- Connects an aluminium busway housing to the earth contact of a joint. Four per section, 4,000 a year.
- Datum: the leg's corner on its centre line; x toward the joint, y outward, z = 0 at half height.
- It is welded to a channel that ends square at x = 391.5. The channel's web has its outer face at y = 21. Its flanges reach y = 44, with 54 mm between them and 4 mm fillets at the web. No weld may face y = 0.
- The joint takes a flat contact 112 high and 3.5 thick, with its inner face at y = 38.5 and its tip at x = 494. It is pushed in by hand.
- A bare live bar has its face at y = 28.5; 8 mm of air must remain after all errors.
- A fitter may push the tip sideways with 150 N.

The contact stands 17.5 mm further out than the web it is fixed to, so the part is a Z: leaf, step and tongue. That shape is constant over its height, and an extrusion sawn to 112 mm gives it directly.

The 5 mm step lands on the channel's end, where the flanges back the leaf's root. The tongue laps 12 mm along the web. It is milled back to 53 mm high to enter between the flanges, with 4 mm chamfers that clear their fillets. All of it can be welded from outside.

With 150 N at the tip, the leaf's root sees 64 MPa; the tongue would see about 77 if it took the moment alone. Welded 6063 holds some 65 MPa, so the alloy is 6061-T6, at about 115.

Air to the live bar is 10 mm. The leaf is set to a gauge after welding to protect that margin. Bevels of 0.8 mm and 6 mm corner radii ease the tip into the joint.

The part in build123d (millimetres):

```python
"""Earth plate. Its tinned end, 112 x 3.5, meets the joint pack's pressure plate."""

import math
from build123d import *

LEG = 390  # to the housing's end
WIDTH = 128
HEIGHT = 114
WALL = 3
TRAY = 23  # depth inside the rims
PROFILE_R = 0.5
COVER_HIGH = WALL + TRAY
ROOM_HIGH = HEIGHT - 2 * COVER_HIGH
BARS = 4
BAR_THICK = 6
LEAD_ANGLE = 30
FILM = 0.5  # two layers of 0.25
WRAP = 0.5  # two turns of 0.25 round the whole stack
LINER = 0.5  # thickness
STACK_PITCH = BAR_THICK + 2 * FILM
STACK_HALF = BARS / 2 * STACK_PITCH + WRAP + LINER
WEB, FLANGE, FLANGE_R = 6, 4, 4  # the web bears a short circuit even where welding has softened it
WEB_IN = STACK_HALF
WEB_OUT = WEB_IN + WEB
PLATE_GAP = 77  # 10 of air to the outer bars, of which the scatter of weld, splay and stack must leave 8
PLATE_HIGH, PLATE_THICK, PLATE_TIP, PLATE_R = 112, 3.5, 494, 6
PLATE_LEAD_IN = 0.8
PLATE_OUT = PLATE_GAP / 2 + PLATE_THICK
STEP_PLAY = 1.5  # the channels stand so far past covers and blocks; the gap is filled with sealant
STEP_AT = LEG + STEP_PLAY
STEP_THICK, STEP_R = 5, 2
TONGUE_LONG, TONGUE_PLAY = 12, 0.5  # laps on the web, between the flanges
TONGUE_HIGH = ROOM_HIGH - 2 * (FLANGE + TONGUE_PLAY)


def plate_profile():
    """The tongue lies on a channel's web and the step on its faced end, where the flanges back the leaf's root; the tip is bevelled."""
    face, inside, heel = STEP_AT + STEP_THICK, PLATE_GAP / 2, STEP_AT - TONGUE_LONG
    bevel = PLATE_TIP - PLATE_LEAD_IN / math.tan(math.radians(LEAD_ANGLE))
    leaf_root, tongue_root = (face, inside), (STEP_AT, WEB_OUT + STEP_THICK)
    leaf = [(bevel, inside), (PLATE_TIP, inside + PLATE_LEAD_IN), (PLATE_TIP, PLATE_OUT - PLATE_LEAD_IN), (bevel, PLATE_OUT), (STEP_AT, PLATE_OUT)]
    tongue = [(heel, WEB_OUT + STEP_THICK), (heel, WEB_OUT), (face, WEB_OUT)]
    with BuildSketch() as profile:
        Polygon(leaf_root, *leaf, tongue_root, *tongue, align=None)
        for corners, radius in (([leaf_root, tongue_root], STEP_R), (leaf + tongue, PROFILE_R)):
            fillet([profile.vertices().sort_by_distance(corner)[0] for corner in corners], radius)
    return profile.sketch


profile = plate_profile()
with BuildPart() as plate:
    with BuildSketch():
        add(profile)
    extrude(amount=PLATE_HIGH / 2, both=True)
    with BuildSketch(Plane.XZ):
        RectangleRounded(PLATE_TIP, PLATE_HIGH, PLATE_R, align=(Align.MIN, Align.CENTER))
    extrude(amount=WIDTH, both=True, mode=Mode.INTERSECT)
    # The tongue is cut back to enter the waist, and chamfered clear of the flanges' fillets
    with BuildSketch(Plane.YZ.offset(STEP_AT)):
        Rectangle(WIDTH, HEIGHT)
        half = [(WEB_OUT, TONGUE_HIGH / 2 - FLANGE_R), (WEB_OUT + FLANGE_R, TONGUE_HIGH / 2), (PLATE_OUT, TONGUE_HIGH / 2)]
        Polygon(*[(y, -z) for y, z in half], *reversed(half), align=None, mode=Mode.SUBTRACT)
    extrude(amount=-TONGUE_LONG, mode=Mode.SUBTRACT)

result = plate.part
```
